- Hot plate of a textile transfer press: flat face 500 x 400 mm, at 180 °C, up to 260 °C in a fault.
- Datum: middle of the face; x along the 500 mm.
- Heater: 8 mm tubular element, 1,800 W, to be bent to suit. Its ends leave the back at x 205, y ±32.
- On the back: four M8 studs at (±70, ±64), each inside a 25 mm spring; M5 cover screws at (±234, ±184); M6 sensor at (105, 0); M4 cut-out at (160, 0); M4 earth screw at (190, 0).
- Load: 4.9 kN through the four springs, spread over the face by a soft pad.
- Inks and adhesives must not stick to the face.
- 1,500 a year.

Heat must spread evenly and the plate must stay flat, which points to aluminium with the heater cast in. I use A356, 24 mm high, with a 7 mm floor and 6 mm ribs.

The heater lies 12 mm above the face in one serpentine of six runs 64 mm apart. A 16 mm wide rib follows it. At full power the dip between runs is about 9,000 x 0.032² / (2 x 150 x 0.007) = 4 K.

Fourteen pins in the die carry the element while the metal is poured, and leave 12 mm holes in the back. The walls have 2 degrees of draft.

Bosses 28 mm across seat the springs and hold M8 threads 14 mm deep; their holes stop 8 mm from the face. The face is milled flat and PTFE coated.

CAD program (CadQuery, mm):

```python
"""Platen."""

from math import radians, tan
import cadquery as cq

FACE_L, FACE_W = 500, 400
CAST_DRAFT, RIB = 2, 6
PLATEN_H, PLATEN_FLOOR, TRACK_W = 24, 7, 16
HEATER_D, HEATER_Z, HEATER_PITCH, HEATER_X, HEATER_END, HEATER_TOP = 8, 12, 64, 222, 205, 30
CRADLE_D, CRADLES = 12, [(x, (k - 2.5) * HEATER_PITCH) for x in (-115, 115) for k in range(6)] + [(-HEATER_X, s * HEATER_PITCH) for s in (-1, 1)]
STUDS = [(x, y) for x in (-70, 70) for y in (-64, 64)]
POSTS = [(x, y) for x in (-234, 234) for y in (-184, 184)]
SENSOR_X = 105
CUTOUT_X = 160
EARTH_X = 190
FLOAT_D = 25


def ribbed(length, width, corner, height, floor, pockets):
    """A casting that lies on its face: a slab, less the pockets between its rim and ribs."""
    outline = cq.Sketch().rect(length, width).vertices().fillet(corner).reset()
    slab = cq.Workplane("XY").placeSketch(outline).extrude(height, taper=CAST_DRAFT)
    for face in pockets:
        if face.Area() > 100:
            slab = slab.cut(pocket(face, floor, height))
    return slab


def pocket(face, floor, height):
    core = face.outerWire().offset2D(-4)[0]
    mouth = core.offset2D(4)[0].moved(cq.Location((0, 0, height)))
    bottom = core.offset2D(4 - (height - floor) * tan(radians(CAST_DRAFT)))[0].moved(cq.Location((0, 0, floor)))
    room = cq.Workplane(obj=cq.Solid.makeLoft([mouth, bottom], True))
    return room.faces("<Z").edges().fillet(3)


def heater_path(end, z=0):
    """Six runs and a front cross run, from x = end on one side to the same on the other."""
    r = HEATER_PITCH / 2
    inner, outer = -HEATER_X + HEATER_PITCH + r, HEATER_X - r
    return (
        cq.Workplane("XY", origin=(0, 0, z))
        .moveTo(end, r)
        .lineTo(inner, r)
        .threePointArc((inner - r, 2 * r), (inner, 3 * r))
        .lineTo(outer, 3 * r)
        .threePointArc((HEATER_X, 4 * r), (outer, 5 * r))
        .lineTo(-outer, 5 * r)
        .tangentArcPoint((-HEATER_X, 4 * r), relative=False)
        .lineTo(-HEATER_X, -4 * r)
        .tangentArcPoint((-outer, -5 * r), relative=False)
        .lineTo(outer, -5 * r)
        .threePointArc((HEATER_X, -4 * r), (outer, -3 * r))
        .lineTo(inner, -3 * r)
        .threePointArc((inner - r, -2 * r), (inner, -r))
        .lineTo(end, -r)
        .wire()
        .val()
    )


def heater_sheath():
    bend = 12
    y = HEATER_PITCH / 2
    leg = (
        cq.Workplane("XZ", origin=(0, y, 0))
        .moveTo(HEATER_END, HEATER_TOP)
        .lineTo(HEATER_END, HEATER_Z + bend)
        .tangentArcPoint((HEATER_END - bend, HEATER_Z), relative=False)
        .wire()
        .val()
    )
    runs = heater_path(HEATER_END - bend, HEATER_Z)
    path = cq.Wire.assembleEdges(leg.Edges() + runs.Edges() + leg.mirror("XZ").Edges())
    return cq.Workplane("XY", origin=(HEATER_END, y, HEATER_TOP)).circle(HEATER_D / 2).sweep(path)


def platen_casting():
    corner = 4
    track = heater_path(HEATER_END + 2).offset2D(TRACK_W / 2)[0]
    pockets = (
        cq.Sketch()
        .rect(FACE_L - 2 * RIB, FACE_W - 2 * RIB)
        .vertices()
        .fillet(corner)
        .reset()
        .face(track, mode="s")
        .push([(x, 0) for x in (-CUTOUT_X, STUDS[0][0], STUDS[-1][0], CUTOUT_X)])
        .rect(RIB, FACE_W, mode="s")
        .reset()
        .push([(FACE_L / 4 + STUDS[-1][0] / 2, 0)])
        .rect(FACE_L / 2 - STUDS[-1][0], RIB, mode="s")
        .reset()
    )
    for d, points in [(FLOAT_D + 3, STUDS), (26, POSTS), (16, [(SENSOR_X, 0), (EARTH_X, 0)]), (20, [(CUTOUT_X, 0)]), (CRADLE_D + 2 * RIB, CRADLES)]:
        pockets = pockets.push(points).circle(d / 2, mode="s").reset()
    casting = ribbed(FACE_L, FACE_W, corner, PLATEN_H, PLATEN_FLOOR, pockets.clean().faces().vals())

    deep = PLATEN_H - HEATER_Z
    cradle = cq.Solid.makeCone(CRADLE_D / 2, CRADLE_D / 2 + deep * tan(radians(CAST_DRAFT)), deep)
    cradles = (
        cq.Workplane("XY", origin=(0, 0, HEATER_Z))
        .pushPoints(CRADLES)
        .eachpoint(lambda loc: cradle.moved(loc), True)
    )
    return casting.cut(cradles)


PLATEN_TAPS = [(8, 6.8, 14, 16, STUDS), (5, 4.2, 12, 15, POSTS), (6, 5, 12, 15, [(SENSOR_X, 0)]), (4, 3.3, 10, 13, [(CUTOUT_X, 0), (EARTH_X, 0)])]

platen = platen_casting().cut(heater_sheath())
for thread, drill, tapped, deep, places in PLATEN_TAPS:
    top = cq.Workplane("XY", origin=(0, 0, PLATEN_H))
    platen = platen.copyWorkplane(top).pushPoints(places).hole(thread, tapped)
    platen = platen.copyWorkplane(top).pushPoints(places).hole(drill, deep)

result = platen
```
